Wanted: the washable wiping cloth for a floor robot, one with each robot, 60,000 a year.

It hangs under a flat plate. From the robot's centre, y ahead, the plate is bounded by a rear arc of radius 166, sides at x ±125 and a front edge at y −66, with 10 mm corners. Its underside is 3.8 mm above the floor. A ramp in front of the cloth has its rear face at y −64.8. The robot's own outline is radius 170.

Two hook strips, 170 × 16, lie across the plate at y −82 and y −128; the matching loop strips are sewn to your cloth. Closed, hook and loop are 0.8 thick together. Water drips onto its upper side at four points, x ±25 and ±75, y −100, about 2 ml a minute, and must spread. The cloth must touch the floor without lifting the drive wheels.

The cloth has to spread a few drops over its whole width and survive washing, so it is microfibre. The outline is flat, and a steel-rule die cuts it in one stroke.

It follows the plate with 1 mm to spare all round. The front edge still stops 0.2 mm short of the ramp. At the rear it reaches radius 167, inside the robot's outline.

Thickness sets the pressure. Under the strips 3.8 − 0.8 = 3.0 mm remain above the floor. A 4 mm cloth is pressed together by 1 mm there, and by hardly anything between them. It touches everywhere, while the soft pile takes little weight off the wheels.

There are no holes at the drip points. The water lands on the back of the cloth and soaks through. How evenly it spreads is to be tested.

CAD program (build123d, mm):

```python
"""Mop cloth."""

from build123d import *

DRAFT = 0.7
RADIUS = 170
MOP_R = 166
MOP_X = 125
MOP_Y = -66
CLOTH_T = 4


def oblong(x0, x1, y0, y1, r=0):
    with BuildSketch() as outline:
        with Locations(((x0 + x1) / 2, (y0 + y1) / 2)):
            RectangleRounded(abs(x1 - x0), abs(y1 - y0), r) if r else Rectangle(abs(x1 - x0), abs(y1 - y0))
    return outline.sketch


def drawn(outline, z0, z1, taper=DRAFT, rounds=(0, 0)):
    """An outline extruded from level z0 to level z1, up or down; its sides lean in by taper on the way, and rounds are the radii of its edges at the two levels."""
    solids = [Solid.extrude(face.moved(Pos(0, 0, z0)), (0, 0, z1 - z0)) for face in outline.faces()]
    if taper:
        neutral = Plane((0, 0, z0), z_dir=(0, 0, z1 - z0))
        solids = [s.draft([f for f in s.faces() if abs(f.normal_at().Z) < 0.5], neutral, taper) for s in solids]
    for level, r in zip((z0, z1), rounds):
        if r:
            solids = [s.fillet(r, s.edges().filter_by(at_level(level))) for s in solids]
    return solids


def pad(outline, z0, z1, taper=DRAFT, rounds=(0, 0)):
    add(drawn(outline, z0, z1, taper, rounds))


def at_level(z):
    return lambda edge: all(abs((edge @ t).Z - z) < 0.001 for t in (0, 0.5, 1))


def mop_outline(by=0):
    with BuildSketch() as outline:
        Circle(MOP_R + by)
        add(oblong(-MOP_X - by, MOP_X + by, -RADIUS - 5, MOP_Y + by), mode=Mode.INTERSECT)
        fillet(outline.vertices(), 10)
    return outline.sketch


with BuildPart() as cloth:
    pad(mop_outline(1), 0, CLOTH_T, 0)

result = cloth.part
```
